Neighbouring cells in our battery are joined in series by a short bar, laser welded to their posts. It carries 50 A continuously, and a fuse limits how long a fault of up to 4 kA can last.

The posts are flat aluminium discs, 16 mm across and 40 mm apart. As the cells swell, that distance changes slightly, and the welds must not be torn.

Take the posts' tops as datum. A plastic deck lies 0.7 mm below. A fence round the bar, 64.8 x 24.8 mm inside and 2 mm high, places it for welding. An insulating cover lies 8 mm above. Next to the posts, a sense tab is welded to the top of the bar, and some bars also have a 6 x 5 mm temperature sensor glued on, so those areas must be flat. Heat from the bars goes into the cells and should be negligible. The volume is 2,000,000 a year.

Aluminium welds directly to aluminium posts, so I use 1350, a soft grade made for conductors. The bar is 24 x 2 mm, or 48 mm², which carries 50 A at about 1 A/mm². Over the 40 mm between posts it loses only 0.06 W.

A straight bar would pull on its welds as the cells move. The middle therefore has a hump, 3 mm high, that flexes instead. It has to point up, because there is only 0.7 mm below. Its top is 5 mm above the posts, 3 mm under the cover.

The hump's bends end about 8 mm from the middle and the posts begin at 12 mm, so the ends are flat for the welds, the tab and the sensor. The bar reaches 4 mm past each post on its outer three sides. At 64 x 24 mm it has 0.4 mm of play all round in its fence. A 4 mm hole lies over the middle of each post.

At two million a year, it is pierced, humped and cut off in a progressive die.

CAD program (OpenSCAD, mm):

```openscad
// Series bar.

$fn = 96;

cell_t = 38;
pad_gap = 2;
pitch = cell_t + pad_gap;
bar_w = 24;
bar_t = 2;
bar_hole = 4;
hump_h = 3;
hump_top = 8;
eps = 0.01;

end = (pitch + bar_w) / 2;
foot = hump_top / 2 + hump_h;
mid = bar_t / 2;

bend_r = bar_t + mid - 0.5;       // along the middle of the strip
bend_in = bend_r * tan(45 / 2);   // from a corner to the start of its bend
step = 360 / $fn;

function reversed(v) = [for (i = [len(v) - 1 : -1 : 0]) v[i]];
function mirrored(v) = [for (q = reversed(v)) [-q[0], q[1]]];

// right half of the strip's line, shifted up by s square to its run
function half(s) = [
    for (a = [90 : -step : 45])
        [hump_top / 2 - bend_in, mid + hump_h - bend_r]
            + (bend_r + s) * [cos(a), sin(a)],
    for (a = [225 : step : 270])
        [foot + bend_in, mid + bend_r]
            + (bend_r - s) * [cos(a), sin(a)],
    [end, mid + s]
];

function edge(s) = concat(mirrored(half(s)), half(s));

module drill(places, d, z0, z1) {
    for (q = places)
        translate([q[0], q[1], z0 - eps])
            cylinder(d = d, h = z1 - z0 + 2 * eps);
}

difference() {
    // the hump gives as the cells swell
    rotate([90, 0, 0])
        linear_extrude(bar_w, center = true)
            polygon(concat(edge(bar_t / 2), reversed(edge(-bar_t / 2))));
    drill([[-pitch / 2, 0], [pitch / 2, 0]], bar_hole, 0, bar_t);
}
```
